Three AWG 22 phase wires leave a resin-potted linear motor through two aluminium plates. They carry up to about 170 V and must not chafe on the holes' edges. Design the lining for this way out.

Taking the armature frame's underside as zero, and up as the way out:
- Frame: 13 thick, hole 8.0. The hole's centre is 5.5 from the frame's outer edge and 6 from the edge of the opening for the iron core.
- Motor plate: lies on the frame, 8 thick, hole 8.5 on the same axis. It is fitted after potting.
- Circuit board: 2.4 below the frame. The wires are soldered to it before they are led out.

The lining goes in from below, before the epoxy is poured, and has to stay put while the wires are drawn through it. Afterwards the resin fills the space under the frame. The windings may reach 90 °C. Two motors per vehicle and 400 vehicles make 800 a year.

An insulating bush turned from acetal lines both holes. Acetal is smooth enough for wires to be drawn through, and springy enough for a press fit.

The bush reaches 22.5 mm up from the frame's underside, through 13 mm of frame and 8 mm of motor plate. The last 1.5 mm stands proud, so the wires bend over plastic and not over the plate's edge. Both ends of the bore are rounded to 0.5 mm, because a sharp corner there can cut into the insulation as the wires are drawn through and bent.

Only the 6 mm next to the collar are tight, at 8.08 mm in the 8.0 mm hole. The rest is 7.8 mm, so the bush slides in by hand until a short cone leads the tight part in. In the motor plate's 8.5 mm hole it has 0.35 mm free all round.

The press fit holds the bush while the wires are threaded. After that the resin locks the collar under the frame. At 11 mm across, the collar just reaches the frame's outer edge and stops 0.5 mm short of the core's opening. It is 1.5 mm thick, which leaves 0.9 mm over the circuit board. The 5.5 mm bore would take three wires of 2.5 mm each.

The part in CadQuery (millimetres):

```python
"""Lead bush. Lines the way of a lead out of the resin, which locks its collar under the frame; origin on the collar's face against the frame's underside, with the way out along -z"""

import cadquery as cq

FRAME_T = 13
MOTOR_PLATE_T = 8
LEAD_HOLE = 8
LEAD_BORE = 5.5
LEAD_COLLAR = (11, 1.5)
LEAD_ROUND = 0.5  # at both ends of the bore, where the wires are drawn in and bend
LEAD_BUSH_L = FRAME_T + MOTOR_PLATE_T + 1.5


def profile(corners):
    """The half section (radius, height) of a round piece."""
    return cq.Workplane("XZ").polyline(corners).close()


length = LEAD_BUSH_L

r, bore, (collar, t) = LEAD_HOLE / 2, LEAD_BORE / 2, LEAD_COLLAR

result = profile([
    (bore, -length),
    (r - 0.1, -length),
    (r - 0.1, -7),
    (r + 0.04, -6),
    (r + 0.04, 0),
    (collar / 2, 0),
    (collar / 2, t),
    (bore, t),
]).revolve(360, (0, 0, 0), (0, 1, 0))

# The smallest circles are the ends of the bore
result = result.edges(cq.selectors.RadiusNthSelector(0)).fillet(LEAD_ROUND)
```
